A wind or water turbine drives a generator's magnet rotor through this shaft, outdoors, at 500 rpm and up to 1,000 rpm in a runaway. Measured rearward from the face where the turbine's hub seats, that hub (bore 30 H7, 8 × 7 × 40 mm key, M6 end screw with washer) lies in front, on a shaft end 52 mm long that it slightly overhangs, so that the washer clamps it; a 40 × 47 × 4 mm lip seal sits at 2.5 to 6.5 mm, a 40 × 80 × 18 mm bearing at 14 to 32 mm, the rotor drum (bore 40 mm, 12 × 8 × 32 mm key) at 59 to 99 mm, and a 30 × 62 × 16 mm bearing at 131 to 147 mm, with 7 mm of room behind it. The rear bearing locates the shaft both ways while the front one floats; the turbine's hub brings 400 N of rearward thrust and 800 N radially at its mid-length, braking peaks at 57 N m, and yearly demand is 1,500.

Five neighbours sit in line on this shaft, so it is turned from steel C45, with milled keyways and ground seats. At the 30 mm shoulder, bending gives 800 × 26 / (π × 30³ / 32) = 8 MPa. At the drive keyway's inner end a 26 mm circle of steel is left, and torsion there is 57,000 / (π × 26³ / 16) = 17 MPa.

A 48 mm collar stops the front bearing on one side and the drum on the other. The bearing goes on from the drive end, so the seal's track is 39.85 mm across and lets its 40 mm bore pass freely. The track is ground for the lip, and a cone at its front leads the seal on.

The drum comes from the rear, over a 37 mm length that ends as the rear bearing's shoulder. That shoulder takes the turbine's thrust, and a circlip in a 28.6 mm groove holds the bearing the other way. Undercuts 0.3 mm deep let the grinding wheel finish the bearing and drum seats up to their shoulders.

The part in OpenSCAD (millimetres):

```openscad
// Shaft. z points rearward, and z = 0 lies 12 behind the face where the turbine's hub seats; both keyways face +x.

$fn = 96;
eps = 0.01;

FRONT_BEARING = [40, 52.8, 80, 18];  // ISO 15 size 6208; its outer ring slides in its seat
REAR_BEARING = [30, 40.2, 62, 16];  // ISO 15 size 6206; it takes the thrust both ways
// the bearings' front faces
FRONT_BEARING_X = 2;
REAR_BEARING_X = 119;
FRONT_BEARING_END = FRONT_BEARING_X + FRONT_BEARING[3];
REAR_BEARING_END = REAR_BEARING_X + REAR_BEARING[3];
CIRCLIP_GROOVE_D = 28.6;
CIRCLIP_GROOVE_W = 1.6;
SEAL_NOSE = 1.6;
SEAL_NOSE_L = 3.5;
TRACK_D = 39.85;  // the seal's track: within the 40 h11 of DIN 3760, and clear of the front bearing's bore as that passes over it
// a ground cone leads from the track's end onto the bearing's seat
TRACK_END = 0;
TRACK_RAMP = 1;
CORE_L = 74;
CORE_X = 30;
CORE_MID = CORE_X + CORE_L / 2;
HUB_BORE = 40;
HUB_SEAT_L = 40;
HUB_PRESS = 0.04;
HUB_SEAT_X = CORE_MID - HUB_SEAT_L / 2;
HUB_SEAT_END = CORE_MID + HUB_SEAT_L / 2;
// 30 k6, for the turbine's hub
SHAFT_D = 30;
SHAFT_END_L = 52;
SHOULDER_X = -12;
SHAFT_CHAMFER = 1;
SHAFT_FILLET = 0.8;
SEAT_LEAD_IN = 0.4;
TAIL_L = 5;  // behind the rear bearing
SHAFT_TIP_X = SHOULDER_X - SHAFT_END_L;
SHAFT_TAIL_X = REAR_BEARING_END + TAIL_L;
// DIN 332 A, in the tail
CENTRE_PILOT = 2.5;
CENTRE_MOUTH = 5.3;
CENTRE_DEPTH = 5;
CENTRE_ANGLE = 60;
END_MOUTH = 7.5;  // the centre hole in the shaft end
END_THREAD = 6;
END_PITCH = 1;
END_TAP = 16;
END_DRILL = 21;
COLLAR_D = 48;
REAR_SHOULDER_D = 37;
HUB_LEAD_L = 4;
// DIN 509 E, at the ground seats' shoulders
UNDERCUT_R = 0.8;
UNDERCUT_DEPTH = 0.3;
UNDERCUT_W = 2.5;
UNDERCUT_ANGLE = 15;
DRIVE_KEY = [8, 7, 40, 4];
DRIVE_KEY_X = SHOULDER_X - SHAFT_END_L / 2;
HUB_KEY = [12, 8, 32, 5];
KEYWAYS = [[DRIVE_KEY, SHAFT_D, DRIVE_KEY_X], [HUB_KEY, HUB_BORE, CORE_MID]];
KEY_END_PLAY = 0.2;
// keyways P9; bearing seats k5 and shaft end k6
KEY_PRESS = 0.03;
SEAT_PRESS = 0.01;

end = (SHAFT_D + SEAT_PRESS) / 2;
front = (FRONT_BEARING[0] + SEAT_PRESS) / 2;
rear = (REAR_BEARING[0] + SEAT_PRESS) / 2;
track = TRACK_D / 2;
seat = (HUB_BORE + HUB_PRESS) / 2;

function reversed(points) = [for (i = [len(points) - 1 : -1 : 0]) points[i]];

// The fillet from a seat of radius r out onto its shoulder, which lies that way along z.
function shoulder_fillet(r, shoulder, way, radius) =
    let (n = $fn / 4)
    [for (i = [0 : n])
        let (a = 90 * i / n)
        [r + radius * (1 - cos(a)), shoulder - way * radius * (1 - sin(a))]];

// From a seat of radius r into the corner of its shoulder, which lies that way along z.
function undercut(r, shoulder, way) =
    let (start = shoulder - way * UNDERCUT_W,
         ramp = UNDERCUT_DEPTH / tan(UNDERCUT_ANGLE))
    [[r, start],
     [r - UNDERCUT_DEPTH, start + way * ramp],
     each shoulder_fillet(r - UNDERCUT_DEPTH, shoulder, way, UNDERCUT_R)];

// A centre hole that enters that way at z: its cone, then each [diameter, depth].
module centre_hole(z, way, mouth, steps) {
    cone = (mouth - steps[0][0]) / 2 / tan(CENTRE_ANGLE / 2);
    corners = [
        [0, -eps], [mouth / 2, -eps], [mouth / 2, 0],
        for (i = [0 : len(steps) - 1])
            each [[steps[i][0] / 2, i == 0 ? cone : steps[i - 1][1]],
                  [steps[i][0] / 2, steps[i][1]]],
        [0, steps[len(steps) - 1][1]]
    ];
    rotate_extrude()
        polygon([for (c = corners) [c[0], z + way * c[1]]]);
}

module ring(bore, outside, start, end) {
    rotate_extrude()
        translate([bore / 2, start])
            square([(outside - bore) / 2, end - start]);
}

module slot(long, wide) {
    hull()
        for (side = [-1, 1])
            translate([side * (long - wide) / 2, 0])
                circle(d = wide);
}

difference() {
    // Drive end, seal track, front bearing seat, collar, hub seat and rear bearing seat
    rotate_extrude()
        polygon([
            [0, SHAFT_TIP_X],
            [end - SHAFT_CHAMFER, SHAFT_TIP_X],
            [end, SHAFT_TIP_X + SHAFT_CHAMFER],
            each shoulder_fillet(end, SHOULDER_X, 1, SHAFT_FILLET),
            [track - SEAL_NOSE, SHOULDER_X],
            [track, SHOULDER_X + SEAL_NOSE_L],
            [track, TRACK_END],
            [front, TRACK_END + TRACK_RAMP],
            each undercut(front, FRONT_BEARING_END, 1),
            [COLLAR_D / 2, FRONT_BEARING_END],
            [COLLAR_D / 2, HUB_SEAT_X],
            each reversed(undercut(seat, HUB_SEAT_X, -1)),
            [seat, HUB_SEAT_END],
            [REAR_SHOULDER_D / 2, HUB_SEAT_END + HUB_LEAD_L],
            [REAR_SHOULDER_D / 2, REAR_BEARING_X],
            each reversed(undercut(rear, REAR_BEARING_X, -1)),
            [rear, SHAFT_TAIL_X - SHAFT_CHAMFER],
            [rear - SEAT_LEAD_IN, SHAFT_TAIL_X],
            [0, SHAFT_TAIL_X]
        ]);

    centre_hole(SHAFT_TIP_X, 1, END_MOUTH, [[END_THREAD, END_TAP], [END_THREAD - END_PITCH, END_DRILL]]);
    centre_hole(SHAFT_TAIL_X, -1, CENTRE_MOUTH, [[CENTRE_PILOT, CENTRE_DEPTH]]);
    ring(CIRCLIP_GROOVE_D, COLLAR_D, REAR_BEARING_END, REAR_BEARING_END + CIRCLIP_GROOVE_W);

    for (keyway = KEYWAYS) {
        key = keyway[0];
        deep = key[3];
        translate([keyway[1] / 2 - deep, 0, keyway[2]])
            rotate([0, 90, 0])
                linear_extrude(2 * deep)
                    slot(key[2] + KEY_END_PLAY, key[0] - KEY_PRESS);
    }
}
```
